A small DC motor needs the first gear of a servo's reduction. Heights are from the motor's face: its 2 mm shaft ends at 3.7 mm and a 6 mm boss round it at 1 mm. The gear drives a hardened steel wheel on 9 mm centres with 46 teeth, module 0.3, 20 degree pressure angle, profile shift -0.3, cut 0.03 mm thin, lying between 2.45 and 3.45 mm. Motor and gear enter together through a 6 mm hole, under a roof at 4 mm. Stall torque is 8 mN m, and it runs greased at up to 18,000 rpm. We use 20,000 a year.

At module 0.3, 9 mm centres hold 60 teeth in all, which leaves 14 for the pinion. A shift of +0.3 balances the wheel's and keeps 14 teeth free of undercut, since the limit at that shift is 12. The tips measure 4.98 mm and pass the 6 mm hole.

The tooth force is only 0.008 / 0.0021 = 3.8 N, so free-cutting brass C360 is strong enough and needs no hardening. It is turned from bar and hobbed.

The face is 2.3 mm long. Set flush with the shaft's end, it covers the wheel by 1.05 mm below and 0.25 mm above, and clears the boss by 0.4 mm. The bore is 1.98 mm, a 0.02 mm press on the shaft, with a lead-in at the lower end. Between bore and tooth roots 0.8 mm of brass remains.

CAD program (OpenSCAD, mm):

```openscad
// Motor pinion. Its lower end is z = 0, which lies 1.4 mm above the motor's face.

$fn = 96;

LEAD_IN = 0.3;
MOTOR_SHAFT = 2;
FINE_PINION = [0.3, 14, 0.3, 0.03]; // module, teeth, shift, backlash
PRESSURE_ANGLE = 20;
MOTOR_PRESS = 0.02;
MOTOR_PINION_B = 2.3;
eps = 0.01;

function polar(r, angle) = [r * cos(angle), r * sin(angle)];

function tip_d(gear) = gear[0] * (gear[1] + 2 + 2 * gear[2]);

function root_d(gear) = gear[0] * (gear[1] - 2.5 + 2 * gear[2]);

// Outline of involute teeth, one of them on +x.
module toothed(gear) {
    teeth = gear[1];
    alpha = PRESSURE_ANGLE;
    pitch_r = gear[0] * teeth / 2;
    base_r = pitch_r * cos(alpha);
    root_r = root_d(gear) / 2;
    tip_r = tip_d(gear) / 2;
    thick = gear[0] * (PI / 2 + 2 * gear[2] * tan(alpha)) - gear[3];
    start_r = max(base_r, root_r);
    pitch = 360 / teeth;
    steps = 10;

    function roll(r) = acos(min(base_r / r, 1));
    function half(r) =
        (thick / (2 * pitch_r) + tan(alpha) - tan(roll(r))) * 180 / PI - alpha + roll(r);

    radii = [for (i = [0:steps]) start_r + (tip_r - start_r) * i / steps];
    root_from = half(start_r);
    root_to = pitch - half(start_r);

    polygon([
        for (k = [0:teeth - 1])
            let (mid = k * pitch)
            each [
                for (i = [0:steps]) polar(radii[i], mid - half(radii[i])),
                polar(tip_r, mid),
                for (i = [steps:-1:0]) polar(radii[i], mid + half(radii[i])),
                for (i = [0:4]) polar(root_r, mid + root_from + (root_to - root_from) * i / 4)
            ]
    ]);
}

// The lead-in cone of a hole that starts at z = 0 and runs up.
module mouth(d, size = LEAD_IN) {
    translate([0, 0, -eps])
        cylinder(h = size + 0.1 + eps, r1 = d / 2 + size + eps, r2 = d / 2 - 0.1);
}

difference() {
    linear_extrude(MOTOR_PINION_B)
        toothed(FINE_PINION);
    translate([0, 0, -eps])
        cylinder(h = MOTOR_PINION_B + 2 * eps, d = MOTOR_SHAFT - MOTOR_PRESS);
    mouth(MOTOR_SHAFT - MOTOR_PRESS);
}
```
